- Holds one painted steel slide rail to a cabinet shelf where the householder presses it down, before any screw can be reached.
- Rail: 400 mm long, with a flat underside 18.3 mm wide. Distances run from its front end, on its centre line.
- Two 4 mm screws pass through the rail at 182 and 374 mm and later go into the shelf.
- They are 14 mm long, the rail is 1.2 mm thick, and at least 10 mm must enter the board, so the gap under the rail may be 2.8 mm at most.
- Shelf: faced chipboard, clean and dry, not perfectly flat.
- Worst load, with the tray open: 44 N down and a tipping moment of 12.7 N·m about the rail's middle, lifting its rear end.
- 5 to 40 °C, damp air.
- Three per tray, 300,000 a year.

It has to stick at once, without tools, to a painted rail and a faced board that don't match exactly. I choose double-sided acrylic foam, 1 mm thick, which gives enough to follow both and leaves 11.8 mm of screw in the shelf.

The strip is 17 mm wide, inside the rail's flat, and 390 mm long, 5 mm short of each rail end. Length counts most against tipping: 12,700/(17 x 390²/6) is 29.5 kPa, and the weight takes off 6.6, so about 23 kPa of tension remains at the rear end. Foam should bear that briefly, but it creeps if a loaded tray is left open. The screws are there for that.

Two 6 mm holes let the screws through without their threads dragging on the foam. Holes of 4.3 mm, like the rail's own, would fail in this: they leave 0.15 mm a side, and the screw can shift that far in the rail's hole, so a strip laid slightly off would be caught by the thread. At 6 mm the strip can lie up to 0.85 mm off. The strip is die-cut from the roll in one stroke, with 2 mm corner radii.

The part in FreeCAD (millimetres):

```python
"""Tape. The origin is the middle of its underside, 200 mm behind the rail's front end; y runs to the rear, z up from the shelf.
HOLE_Y lists the rail's own holes, measured from its front end; the tape has only the two for the screws."""

import FreeCAD as App
import Part
from FreeCAD import Vector

SLIDE_L = 400
SCREW_HOLE = 6  # keeps the foam off the 4 mm screw's thread, also where the strip lies up to 0.85 mm off
HOLE_Y = [SLIDE_L - 26 - step for step in (0, 32, 160, 192)]  # 32 mm cabinet grid; the open tray uncovers all four
TAPE_W, TAPE_L, TAPE_T, TAPE_R = 17, 390, 1, 2  # double-sided acrylic foam, pierced for the screws
SCREW_Y = (HOLE_Y[-1], HOLE_Y[0])

strip = Part.makeBox(TAPE_W, TAPE_L, TAPE_T, Vector(-TAPE_W / 2, -TAPE_L / 2, 0))
upright_edges = [e for e in strip.Edges if e.BoundBox.ZLength > TAPE_T / 2]
strip = strip.makeFillet(TAPE_R, upright_edges)

holes = [
    Part.makeCylinder(SCREW_HOLE / 2, TAPE_T + 2, Vector(0, y - SLIDE_L / 2, -1))
    for y in SCREW_Y
]
result = strip.cut(holes)

Part.show(result)
```
